Background: a floor robot's plastic roof needs an arch beneath it, which people's weight reaches through rubber buffers and which the hood locks onto.

Requirements, with z from the floor and y from the middle plane:

- It stands on two 25 mm square rails, tops at z 185.5, centrelines at y ±328.
- On its top lies a flat buffer bracket, underside z 832.6, reaching to y ±82. The buffers sit up to 85 mm ahead of the arch.
- Hood locks at y ±278 have cams that hook under the arch. The shoulder they sit in falls outward by about 31°, and to the rear by about 10°.
- The roof skin's inside is at z 864 in the middle.
- 300 N pressing down on the roof.
- 150 a year; rails and bracket are never parted from it.

The arch needs three things: upright legs on the rails, a flat top for the bracket, and a slope close to the shoulder's for the locks' cams. One bent tube gives all three without a joint. The slope is within about 2° of the shoulder's, but the roof's fall to the rear tilts each cam, so it hooks under the tube with its tip and doesn't lie flat.

I use the rails' own section, 25 × 25 × 2 in S235. The legs rise 545 mm, slope inward at 33° and meet a top whose corners lie at y ±190. After the bends it stays flat to about ±168, twice what the bracket needs. All four bends have a 75 mm centreline radius, three tube widths, so one die makes them.

Taken as a simple beam across its feet, 300 N × 656 / 4 = 49 Nm. With W = 1,228 mm³, corner radii included, that's 40 MPa. The buffers' 85 mm offset adds 26 Nm of twist in the top, which a closed tube takes well. The legs take it as bending fore and aft, 13 Nm or 10 MPa each. It's powder coated after welding.

The model, in CadQuery:

```python
"""Rear hoop. z = 0 is at the rails' tops, 185.5 above the floor."""

import math
import cadquery as cq

TUBE = 25
TUBE_WALL = 2
RAIL_Y = 328
HOOP_LEG, HOOP_SLOPE, HOOP_FLAT, HOOP_R = 545, 33, 190, 75
HOOP_H = HOOP_LEG + (RAIL_Y - HOOP_FLAT) * math.tan(math.radians(HOOP_SLOPE))


def tube_section():
    bore = TUBE - 2 * TUBE_WALL
    inner = cq.Sketch().rect(bore, bore).vertices().fillet(3 - TUBE_WALL).reset()
    return cq.Sketch().rect(TUBE, TUBE).vertices().fillet(3).reset().face(inner, mode="s")


half = [(RAIL_Y, 0), (RAIL_Y, HOOP_LEG), (HOOP_FLAT, HOOP_H)]
points = half + [(-y, z) for y, z in half[::-1]]
path = cq.Wire.makePolygon([cq.Vector(0, y, z) for y, z in points]).fillet(HOOP_R)

hoop = cq.Workplane("XY", origin=(0, RAIL_Y, 0)).placeSketch(tube_section()).sweep(path)

result = hoop
```
